- Needed: 150 a year, one for the top of each tower of a belt-driven 3D printer.
- It carries the belt's idler and a limit switch. It is moved along two rods to tension the belt, then locked.
- Datum: the idler's axis, midway between the rods; Y outward, Z up.
- Rods: 8 mm, upright at X ±30, Y 0, running right through.
- Top plate: underside at Z 14, M4 screws at X ±30, Y −12.
- Idler: a 22 mm bearing between 24 mm washers, a stack that starts at Y −2.5, on an M8 bolt along Y. The nut and its 16 mm washer sit on the inner side at Y −10.
- Switch: 20 x 10 x 6.4 mm, flat on the plane Y −10, lever down. Its holes are 9.5 mm apart about X −17, Z −7.
- A carriage's stop screw rises to Z −15.5 under the switch.
- Belt load: 50 N downward at Y 4.

Tensioning asks for a bracket that slides and then grips. Both rods run in reamed 8 mm bores with a 1.5 mm slit, each closed by two M3 screws; each clamp has to hold 25 N.

PETG, filament-printed, suits 150 pieces a year. The body is 28 mm high, from the plate down to Z −14, so it stays 1.5 mm above the risen stop screw.

A 5 mm web joins the clamps and takes the M8 bolt. The washers must start 2.5 mm out from it, so the web has a boss that tapers from 21 to 16 mm. That 45° slope prints without support while the bracket lies on its top face.

The switch would run into the left-hand screw boss. I cut the boss back to X −27.3 over the lower 16 mm; the cut stops 2 mm below the insert's hole. The switch's own screws cut their thread in 1.7 mm pilots.

The part in CadQuery (millimetres):

```python
"""Idler bracket. Z = 0 is the idler's axis."""

import math
import cadquery as cq

ROD_D, ROD_PITCH = 8, 60
ROD_XS = (-ROD_PITCH / 2, ROD_PITCH / 2)
LEAD_IN = 0.5
M3_CLEAR = 3.4
M8_CLEAR = 8.4
SWITCH_PILOT = 1.7
M4_INSERT = (5.6, 6)
INSERT_ROOM = 4
SWITCH_PILOT_L = 8
PUSH_FIT = 0.3
M3_NUT_POCKET = 5.7
TOP_Z = 742
IDLER_BRACKET_H = 28
WEB_IN, WEB_OUT, WEB_FILLET = -10, -5, 3
IDLER_BOSS_RS, SWITCH_SEAT_H = (10.5, 8), 16
CLAMP_W, CLAMP_TIP, CLAMP_SLIT = 12, 12.5, 1.5
CLAMP_SCREW_Y, CLAMP_SCREW_PITCH, CLAMP_NUT_SINK = 8, 14, 1.5
BOSS_Y = -12
IDLER_Z = TOP_Z - IDLER_BRACKET_H / 2
BELT_Y = 4
IDLER_BEARING = (8, 12.5, 22, 7)  # bore, inner ring, outside, width
SHIM_T = 1
GUIDE_WASHER_T = 2
IDLER_SEAT_Y = BELT_Y - IDLER_BEARING[3] / 2 - SHIM_T - GUIDE_WASHER_T
SWITCH_L = 20
SWITCH_HOLES = 9.5
SWITCH_FACE = 7
HOME_SWITCH_X = -17
HOME_SWITCH_Z = TOP_Z - IDLER_BRACKET_H + SWITCH_FACE


def rod_clamps(bottom, top):
    """A web, two split rod clamps, and two bosses for the plate's screws."""
    half = (ROD_PITCH + CLAMP_W) / 2
    inner = (ROD_PITCH - CLAMP_W) / 2
    boss_tip = BOSS_Y - CLAMP_W / 2
    body = (
        cq.Workplane("XY", origin=(0, 0, bottom))
        .moveTo(-half, CLAMP_TIP)
        .lineTo(-half, BOSS_Y)
        .threePointArc((ROD_XS[0], boss_tip), (-inner, BOSS_Y))
        .lineTo(-inner, WEB_IN)
        .lineTo(inner, WEB_IN)
        .lineTo(inner, BOSS_Y)
        .threePointArc((ROD_XS[1], boss_tip), (half, BOSS_Y))
        .lineTo(half, CLAMP_TIP)
        .lineTo(inner, CLAMP_TIP)
        .lineTo(inner, WEB_OUT)
        .lineTo(-inner, WEB_OUT)
        .lineTo(-inner, CLAMP_TIP)
        .close()
        .extrude(top - bottom)
        .edges("|Z")
        .filter(lambda e: abs(e.Center().y - WEB_OUT) < 1e-3)
        .fillet(WEB_FILLET)
    )
    # rod bores
    top_plane = cq.Workplane("XY", origin=(0, 0, top))
    body = (
        body.copyWorkplane(top_plane)
        .pushPoints([(x, 0) for x in ROD_XS])
        .hole(ROD_D)
        .edges("%CIRCLE")
        .filter(lambda e: abs(e.radius() - ROD_D / 2) < 1e-3)
        .chamfer(LEAD_IN)
    )
    # clamp slits
    slits = (
        cq.Workplane("XY", origin=(0, 0, bottom))
        .pushPoints([(x, CLAMP_TIP / 2) for x in ROD_XS])
        .rect(CLAMP_SLIT, CLAMP_TIP)
        .extrude(top - bottom)
    )
    body = body.cut(slits)
    # inserts for the plate's screws
    body = (
        body.copyWorkplane(top_plane)
        .pushPoints([(x, BOSS_Y) for x in ROD_XS])
        .hole(M4_INSERT[0], M4_INSERT[1] + INSERT_ROOM)
    )
    # clamp screws, their nuts sunk in the inner faces
    body = (
        body.copyWorkplane(cq.Workplane("YZ", origin=(half, CLAMP_SCREW_Y, 0)))
        .rarray(1, CLAMP_SCREW_PITCH, 1, 2)
        .hole(M3_CLEAR)
    )
    nuts = (
        cq.Workplane(cq.Plane(origin=(0, CLAMP_SCREW_Y, 0), xDir=(0, 0, 1), normal=(1, 0, 0)))
        .rarray(CLAMP_SCREW_PITCH, 1, 2, 1)
        .polygon(6, M3_NUT_POCKET / math.cos(math.pi / 6))
        .extrude(inner + CLAMP_NUT_SINK, both=True)
    )
    return body.cut(nuts)


half_h, switch_z = IDLER_BRACKET_H / 2, HOME_SWITCH_Z - IDLER_Z
bracket = rod_clamps(-half_h, half_h)

idler_boss = cq.Solid.makeCone(
    *IDLER_BOSS_RS, IDLER_SEAT_Y - WEB_OUT, pnt=cq.Vector(0, WEB_OUT, 0), dir=cq.Vector(0, 1, 0)
)
bracket = (
    bracket.union(cq.Workplane(obj=idler_boss))
    .copyWorkplane(cq.Workplane("ZX", origin=(0, IDLER_SEAT_Y, 0)))
    .hole(M8_CLEAR, IDLER_SEAT_Y - WEB_IN)
    .edges("%CIRCLE")
    .filter(lambda e: abs(e.radius() - M8_CLEAR / 2) < 1e-3 and abs(e.Center().y - IDLER_SEAT_Y) < 1e-3)
    .chamfer(LEAD_IN)
)

# seat of the home switch
seat_x = HOME_SWITCH_X - SWITCH_L / 2 - PUSH_FIT
seat = cq.Workplane("XY", origin=(seat_x, BOSS_Y - CLAMP_W, -half_h)).box(
    -seat_x, WEB_IN - BOSS_Y + CLAMP_W, SWITCH_SEAT_H, centered=False
)
bracket = (
    bracket.cut(seat)
    .copyWorkplane(cq.Workplane("XZ", origin=(HOME_SWITCH_X, WEB_IN, switch_z)))
    .rarray(SWITCH_HOLES, 1, 2, 1)
    .hole(SWITCH_PILOT, SWITCH_PILOT_L)
)

result = bracket
```
